- Push key in the end cap of a robot arm's last joint. A guest or barista presses it to pause the arm.
- Datum: upper face of the lamp board, on the key's axis.
- The switch on the board is 5 mm high and needs 2.6 N.
- The cap's flat top lies at 13.5 mm, and its wall there is 2.2 mm thick. The round opening is 34.2 mm across at the wall's underside and 34.4 at the top.
- Below the wall the cap is clear to a radius of 21.7 mm. Lamps stand on the board at radius 26.5 mm.
- The cap is screwed down over the key and may press on it.
- Splashes of coffee and water; the opening must stay tight to IP54.
- The key should be found by touch and lie level with the cap.
- 600 a year.

The key has to be a button, a return spring and a seal at once, so I mould it in one piece of silicone in a two-part press mould.

A 2 mm skirt stands on the board. Its shoulder is at 11.7 mm and the cap's underside at 11.3, so closing the cap squeezes the skirt by 0.4 mm and seals the opening all round. The head is 34 mm across, which leaves 0.1 mm a side at the tightest point of the opening.

The pressing area is a membrane 4 mm thick. From its middle a 4 mm stem hangs down to 5.9 mm, so it clears the switch by 0.9 mm and the cap's squeeze doesn't hold the switch down. A raised rim and a dish 0.4 mm deep guide the finger, and the rim is moulded to 13.5 mm, so it ends level with the cap or, once squeezed, up to 0.4 mm below it. The skirt's foot reaches radius 19.3 mm, inside the cap's room and clear of the lamps.

CAD program (build123d, mm):

```python
"""Pause button."""

import math
from dataclasses import dataclass
from build123d import *

SEAM = 9  # band and turning gap
COLLAR = 8.5
COLLAR_WALL = 3.5
BAND_T = 1.5
SPIGOT_WALL, LINK_WALL = 6, 9  # an arm's spigot is thicker, so that its threads end blind behind the O-ring
NOSE_STEP = 0.75
ROLLER_PLAY = 0.006  # on the radius, loose on both rings of the preloaded roller bearing (g5 shaft, H7 bore)
LID_WALL = 2.2
PILLAR = 14
PILLAR_SHORT = 10
PILLAR_TALL = 18
BOARD_T = 1.6
CAP_TOP = 62
BUTTON_R = 17
BUTTON_RIM = 2
BUTTON_DISH = 0.4
SWITCH_H = 5
SWITCH_GAP = 0.9
BUTTON_T = 4
BUTTON_SQUEEZE = 0.4
LIP = 5
CAM_SEAL_W = 7
ROLLER_W = 10
STEADY_W = 4
FLANGE_WEB = 7.5
HUB_SHOULDER = 2.5
CASE_SEAT = 4
FRICTION_T = 0.15  # shim under the flexspline
CAM_HUB = 2.5
CAM_SEAL_Z = -6
TRACK_STEP, TRACK_LEAD, TRACK_OVER = 1, 15, 2  # the cam seal's track stands proud of the tube: the lip passes thread and shoulder free, and is spread by a cone
MAGNET_OVER = 2  # the magnets stand out of the stack at each end
PLATE_T, PLATE_PILOT = 9.8, 1.5
LEAD_BUSH = (6, 8, 10)
STAR_LIFT = 0.6
STAR_T = 2
CLUTCH_H = 0.9
SHIM_T = 0.5
SOLENOID_AXIS = 5.5
STEADY_Z = 6.3
STEADY_FLOAT = 0.3
MAGNET = (15, 29, 1)
READER_H = 0.9
READER_GAP = 0.5
CARRIER_T = 1.5
GROMMET_T = 0.8


@dataclass(eq=False)
class JointSize:
    """One size of joint. Its axis is z with the lid on top, its neck points along x, and the two cross at the origin."""

    name: str
    r: float  # barrel at the band, and neck
    belly: float  # barrel at its fullest
    r_top: float  # barrel at the lid's top
    out: float  # origin to the output end
    top: float  # origin to the lid's top
    neck: float  # origin to the neck's end
    blend: float  # fillet between neck and barrel
    seam: float  # the lid's seam, on the axis
    slant: float
    dish: float  # radius of the lid's sunk centre
    bore: float  # radius
    collar_screws: int
    module_screws: tuple  # thread, length, count, radius; they hold the gear's torque on the roller bearing's degreased outer ring: M3 at 2 N m, M2.5 at 1.1
    flange_screws: tuple
    cup_screws: tuple
    ring_screws: tuple
    cam_screws: tuple
    hub_dowels: tuple  # diameter, length, count, radius
    seal: tuple  # bore, outside
    roller: tuple
    front: tuple
    rear: tuple
    steady: tuple
    cam_seal: tuple
    tube_bore: float
    bundle: float  # bore of the clip and the grip that hold the bus on both sides of the joint
    gear: tuple  # toothed ring's outside and width, pitch circle, cup's length, boss diameter, thickness and bore
    motor: tuple  # outside, stack, end winding, stator's bore, rotor's bore, bare rim
    motor_lift: float  # gear to the lower end winding
    preload: tuple  # wave washer: bore, outside, sheet, fitted height, waves
    clutch: tuple
    circlip: tuple  # groove, thickness, width, lug
    pillar_r: float
    pin_r: float
    board_r: float
    sockets: tuple  # on the drive board, for tube, neck and motor: x, y and the way the wires leave
    brake_socket: tuple
    pegs: int  # so many of these three sockets have a peg

    def __post_init__(self):
        self.collar = self.r - BAND_T
        self.spigot = self.collar - COLLAR_WALL
        self.nose = self.spigot - NOSE_STEP
        self.throat = self.nose - SPIGOT_WALL
        self.link_throat = self.spigot - LINK_WALL
        self.z_coupling = -self.out - SEAM
        self.z_web = self.z_coupling + COLLAR - FLANGE_WEB
        self.z_roller = LIP - self.out
        self.z_ledge = self.z_roller + ROLLER_W
        self.z_case = self.z_ledge - CASE_SEAT
        self.z_cup = self.z_ledge + HUB_SHOULDER
        self.z_hub = self.z_cup - FRICTION_T
        self.z_gear = self.z_cup + self.gear[3]
        self.z_ring = self.z_gear - self.gear[1]
        self.z_split = self.z_gear - self.gear[1] / 2
        self.z_front = self.z_gear + CAM_HUB
        self.z_stack = self.z_gear + self.motor_lift + self.motor[2]
        self.z_leads = self.z_stack + self.motor[1] + self.motor[2]
        self.z_rear = self.z_stack + self.motor[1] + MAGNET_OVER + 2
        self.z_rim = self.z_leads + 1 + PLATE_PILOT
        self.z_plate = self.z_rear + PLATE_T
        self.z_star = self.z_plate + STAR_LIFT
        self.z_circlip = self.z_star + STAR_T + CLUTCH_H + SHIM_T
        self.z_steady = self.z_plate + STEADY_Z
        self.z_end = self.z_steady + STEADY_W + STEADY_FLOAT
        self.z_board = self.z_plate + PILLAR
        self.z_motor_ring = self.z_board - READER_H - READER_GAP - MAGNET[2]
        self.z_output_ring = self.z_board + BOARD_T + READER_H + READER_GAP
        self.z_tube = (self.z_web + GROMMET_T, self.z_output_ring + MAGNET[2] + CARRIER_T)
        self.z_boss = self.z_board + BOARD_T + PILLAR_SHORT
        self.z_cam_seal = self.z_gear + CAM_SEAL_Z
        self.z_track = (self.z_cam_seal - CAM_SEAL_W - TRACK_OVER, self.z_cam_seal - TRACK_STEP / math.tan(math.radians(TRACK_LEAD)))
        self.roller_seat, self.roller_bore = self.roller[0] / 2 - ROLLER_PLAY, self.roller[1] / 2 + ROLLER_PLAY
        self.track_r, self.tube_end_r = self.cam_seal[0] / 2, self.steady[0] / 2
        self.tube_r = self.track_r - TRACK_STEP
        self.lead_r = self.motor[0] / 2 - self.motor[5] - 1
        self.star_r = self.pin_r - 1.2
        self.lead_bush_r = self.star_r + 1 + LEAD_BUSH[1] / 2
        self.flat = self.pin_r + SOLENOID_AXIS


SMALL = JointSize(
    "Small", r=35, belly=35.8, r_top=34, out=65, top=49.5, neck=43.5, blend=7, seam=23.5, slant=20, dish=24.5,
    bore=32, collar_screws=8, module_screws=(2.5, 12, 8, 29.8), flange_screws=(3, 20, 6, 11.5), cup_screws=(3, 10, 6, 8.5),
    ring_screws=(3, 12, 6, 22), cam_screws=(2, 8, 4, 8.1), hub_dowels=(2.5, 10, 3, 12.4), seal=(35, 45), roller=(30, 55), front=(20, 32), rear=(17, 30), steady=(10, 15),
    cam_seal=(13, 22), tube_bore=8, bundle=2.2, gear=(50, 6, 35.6, 24.5, 23, 3, 12), motor=(50, 8, 4, 35, 26, 1.6), motor_lift=10.5,
    preload=(24.6, 29.6, 0.4, 1.4, 4), clutch=(17.2, 24, 0.3, CLUTCH_H, 3), circlip=(16.2, 1, 2.3, 3.8),
    pillar_r=27.5, pin_r=21.5, board_r=31.3,
    sockets=((5.1, 20.3, 330), (3.3, -21.3, 30), (-20.5, -10.4, 297)), brake_socket=(-18.5, 7.5), pegs=2)


def corners(profile):
    """The corners of a turned profile; a third number chamfers that corner."""
    points = []
    for k, (r, z, *edge) in enumerate(profile):
        for other in (profile[k - 1], profile[(k + 1) % len(profile)]) if edge else ():
            share = edge[0] / math.dist((r, z), other[:2])
            points.append((r + (other[0] - r) * share, z + (other[1] - z) * share))
        if not edge:
            points.append((r, z))
    return points


def half_section(profile, plane=Plane.XZ):
    with BuildSketch(plane, mode=Mode.PRIVATE) as section:
        with BuildLine():
            Polyline(corners(profile), close=True)
        make_face()
    return section.sketch


LAMP_BOARD_Z = SMALL.z_board + BOARD_T + PILLAR_TALL
CAP_BOSS_Z = LAMP_BOARD_Z + BOARD_T


def pause_button_profile():
    """A silicone key: its skirt stands on the lamp board and seals under the cap, its stem hangs over the switch."""
    top = CAP_TOP - CAP_BOSS_Z
    under, skirt, rim, dish = top - LID_WALL, BUTTON_R + 2, BUTTON_R - BUTTON_RIM, top - BUTTON_DISH
    return [(0, SWITCH_H + SWITCH_GAP), (2, SWITCH_H + SWITCH_GAP), (2.3, dish - BUTTON_T), (rim, dish - BUTTON_T), (skirt - 2, dish - BUTTON_T - 1.5), (skirt - 1.7, 0),
            (skirt + 0.3, 0), (skirt, under + BUTTON_SQUEEZE), (BUTTON_R, under + BUTTON_SQUEEZE), (BUTTON_R - 0.1, top, 0.4), (rim, top), (rim - BUTTON_DISH, dish), (0, dish)]


with BuildPart() as button:
    revolve(half_section(pause_button_profile()), Axis.Z)

result = button.part
```
